- Joins a mower's blade disc to the motor shaft, true and without slip.
- Datum: the shaft's shoulder, 10 across; distances run down from it.
- Shaft: 8 mm, ending at 16, with a 2 × 2 key from 3 to 13 and an M4 thread in its end. A 14 mm washer under that screw clamps the hub.
- Disc: plastic, 3 thick, upper face at 14, with a 16.2 mm centre hole and three M4 screws from below on a 32 circle.
- A fixed guard surrounds the shaft: a 23.4 mm opening down to its flat underside at 4.5, from which four 8 mm screw heads on a 57 circle hang down to 8.
- 2,800 rpm; 0.42 N m peak, and knocks when a blade hits a stone.
- Wet clippings; 20,000 a year.

Runout here is felt as vibration at the blades, so bore, pilot and seat should come from one chucking. That means turning, and 6061-T6 bar is light, resists wet grass and takes threads.

The hub is 17 mm long, 1 more than the shaft. The end screw therefore pulls it against the shoulder instead of bottoming on the shaft. The upper part is an 18 mm boss, with 2.7 of air to the guard's opening. Below the guard it widens to a flange of 44, which backs the disc well outside its screws and stays 2.5 inside the guard's screw heads. The flange is 6 thick, so each M4 has one and a half diameters of thread. A 16 mm pilot centres the disc and is as deep as the disc is thick.

A broached keyway takes the torque: 0.42 / 0.004 = 105 N, on a key that stands 0.8 proud over 10 mm, is 13 MPa. Friction under the washer alone could slip at a stone.

The part in build123d (millimetres):

```python
"""Disc hub. Keyed on the motor's shaft (key DIN 6885 2 x 2). The shaft's shoulder lies at z = 83, and z points up."""

import math
from build123d import *

CUT = Mode.SUBTRACT
DRAFT = 1.0  # degrees, unless peg is told otherwise
DISC_HUB_Z = 66
DISC_T = 3
DISC_PCD = 32
HUB_D, HUB_FLANGE, HUB_BOSS, HUB_TOP, HUB_PILOT, MOTOR_SHAFT, MOTOR_KEY = 44, 6, 18, 83, 16, 8, 2


def tan(degrees):
    return math.tan(math.radians(degrees))


def mitres(points, closed=False):
    """At each point of an anticlockwise line, the shift that moves the line outward by 1."""
    spots = [Vector(*p[:2]) for p in points]
    ways = [(b - a).normalized() for a, b in zip(spots, spots[1:] + spots[:closed])]
    outs = [Vector(w.Y, -w.X) for w in ways]
    pairs = zip(outs[-1:] + outs, outs) if closed else zip(outs[:1] + outs, outs + outs[-1:])
    return [(a + b) / (1 + a.dot(b)) for a, b in pairs]


def outline(corners, grow=0.0, z=0.0):
    """The anticlockwise wire through corners (x, y) or (x, y, radius), moved outward by grow."""
    spots = [Vector(c[0], c[1], z) + m * grow for c, m in zip(corners, mitres(corners, True))]
    turns = []
    for k, p in enumerate(spots):
        a, b = (spots[k - 1] - p).normalized(), (spots[(k + 1) % len(spots)] - p).normalized()
        r = corners[k][2] if len(corners[k]) > 2 else 0
        r = r and max(r + (grow if b.cross(a).Z > 0 else -grow), 0.3)
        half = math.acos(max(-1, min(1, a.dot(b)))) / 2
        turns.append((p + a * (r / math.tan(half)), p + (a + b).normalized() * (r / math.sin(half) - r), p + b * (r / math.tan(half))) if r else (p,))
    edges = []
    for here, there in zip(turns, turns[1:] + turns[:1]):
        edges += [Edge.make_three_point_arc(*here)] if len(here) == 3 else []
        edges.append(Edge.make_line(here[-1], there[0]))
    return Wire(edges)


def rect(length, width, r=0, x=0, y=0):
    return [(x + a * length / 2, y + b * width / 2, r) for a, b in ((1, -1), (1, 1), (-1, 1), (-1, -1))]


def sketch(corners, plane=Plane.XY, grow=0.0):
    return plane * Face(outline(corners, grow))


def turned(corners, mode=Mode.ADD):
    """Adds or cuts the body of revolution of a half section (r, z), at the current locations."""
    add(Solid.revolve(sketch(corners, Plane.XZ), 360, Axis.Z), mode=mode)


def peg(d, z0, z1, mode=Mode.ADD, draft=DRAFT):
    """Adds or cuts a round boss, d across at z0 and narrowing toward z1, at the current locations."""
    r0, r1 = d / 2, d / 2 - abs(z1 - z0) * tan(draft)
    (low, lower), (high, upper) = sorted([(z0, r0), (z1, r1)])
    at = Plane.XY.offset(low)
    add(Solid.make_cone(lower, upper, high - low, at) if draft else Solid.make_cylinder(r0, high - low, at), mode=mode)


def rod(d, z0, z1, mode=Mode.ADD):
    peg(d, z0, z1, mode, 0)


def seat(d, z0, z1, lead=0.5):
    """A parallel bore that is entered at z0, with a lead-in."""
    way = math.copysign(1, z1 - z0)
    turned([(0, z0 - way * 0.1), (d / 2 + lead + 0.1, z0 - way * 0.1), (d / 2, z0 + way * lead), (d / 2, z1), (0, z1)], CUT)


HUB_SEAT = DISC_HUB_Z + DISC_T

with BuildPart() as hub:
    turned([(0, DISC_HUB_Z), (HUB_PILOT / 2 - 0.5, DISC_HUB_Z), (HUB_PILOT / 2, DISC_HUB_Z + 0.5), (HUB_PILOT / 2, HUB_SEAT), (HUB_D / 2, HUB_SEAT),
            (HUB_D / 2, HUB_SEAT + HUB_FLANGE), (HUB_BOSS / 2, HUB_SEAT + HUB_FLANGE), (HUB_BOSS / 2, HUB_TOP - 0.5), (HUB_BOSS / 2 - 0.5, HUB_TOP), (0, HUB_TOP)])
    seat(MOTOR_SHAFT, HUB_TOP, DISC_HUB_Z, 0.3)
    extrude(sketch(rect(MOTOR_SHAFT / 2 + 1, MOTOR_KEY, 0, MOTOR_SHAFT / 4 + 0.5), Plane.XY.offset(DISC_HUB_Z)), HUB_TOP - DISC_HUB_Z, mode=CUT)
    with PolarLocations(DISC_PCD / 2, 3, 60):
        rod(4, HUB_SEAT, HUB_SEAT + HUB_FLANGE, CUT)  # M4

result = hub.part
```
